We need an end cover for a greased bearing housing where the wheel axle passes through toward its gearbox. It must hold a shaft seal and leave the bearing free to shift lengthwise as the axle warms.

Dimensions from the housing's end face: bore 125 mm; the bearing's outer ring ends 13 mm inside and must be able to move 2 mm toward the cover. The axle carries a sleeve of 85 mm diameter there. The seal is a standard lip seal, 85 x 110 x 12. Four M10 threads lie on a 150 mm circle, in a face about 174 across. The gearbox's shaft begins 90 mm out.

The cover takes no thrust in normal running. Floor dust and splashes reach it, and grease is pumped in from time to time. Yearly need: 240.

With no thrust to carry, the cover is shaped by the seal and by the room the bearing needs. It is turned from a sawn C45 blank and its four 11 mm bolt holes are drilled on the mill.

The seal sits in a 110 mm bore, pressed in from the bearing side against a lip 4 mm thick. Grease pressure therefore pushes it onto the lip and can't push it out. The lip's opening is 90 mm, 2.5 mm clear of the turning sleeve all round.

A spigot of 124.9 mm centres the cover in the housing, and so the seal on the axle. It reaches 11 mm in, which leaves exactly the 2 mm of travel asked for. Its wall is 7.5 mm thick.

The flange is 170 across, just inside the housing's face, and 14 thick, so that most of the 12 mm seal lies within it.

CAD program (CadQuery, mm):

```python
"""Seal cover."""

import cadquery as cq

SEAL_LAND = 85
ROLLER = (70, 125, 31)  # spherical roller bearing 22214
SEAL = (SEAL_LAND, 110, 12)  # lip seal to DIN 3760
HOUSING_U = 110
HOUSING_W = 70
HOUSING_LIP = 4
HOUSING_SHOULDER = 24
COVER_D = 170
COVER_T = 14
COVER_PCD = 150
FLOAT = 2
BEARING_U, COVER_U = HOUSING_U + HOUSING_SHOULDER, HOUSING_U + HOUSING_W
NUT_U = BEARING_U + ROLLER[2]
CLEAR = {3: 3.4, 4: 4.5, 5: 5.5, 6: 6.6, 8: 9, 10: 11, 12: 13.5, 16: 17.5, 20: 22}

LIP_D = SEAL_LAND + 5
SPIGOT_D, LOCATING_L = ROLLER[1] - 0.1, COVER_U - NUT_U
SEAL_COVER = [(LIP_D, COVER_T), (LIP_D, COVER_T - HOUSING_LIP), (SEAL[1], COVER_T - HOUSING_LIP), (SEAL[1], 2 * FLOAT - LOCATING_L),
              (SPIGOT_D, 2 * FLOAT - LOCATING_L), (SPIGOT_D, 0), (COVER_D, 0), (COVER_D, COVER_T)]


def make_seal_cover():
    rim = cq.selectors.RadiusNthSelector(-1)
    lid = (
        cq.Workplane("XZ")
        .polyline([(d / 2, z) for d, z in SEAL_COVER])
        .close()
        .revolve(360, (0, 0, 0), (0, 1, 0))
    )
    lid = lid.faces("<Z").edges().chamfer(1)
    lid = lid.edges(rim).edges("<Z").chamfer(0.5)
    lid = lid.faces(">Z").edges(rim).chamfer(1)
    return (
        lid.faces(">Z")
        .workplane(origin=(0, 0, 0))
        .polarArray(COVER_PCD / 2, 45, 360, 4)
        .hole(CLEAR[10])
    )


result = make_seal_cover()
```
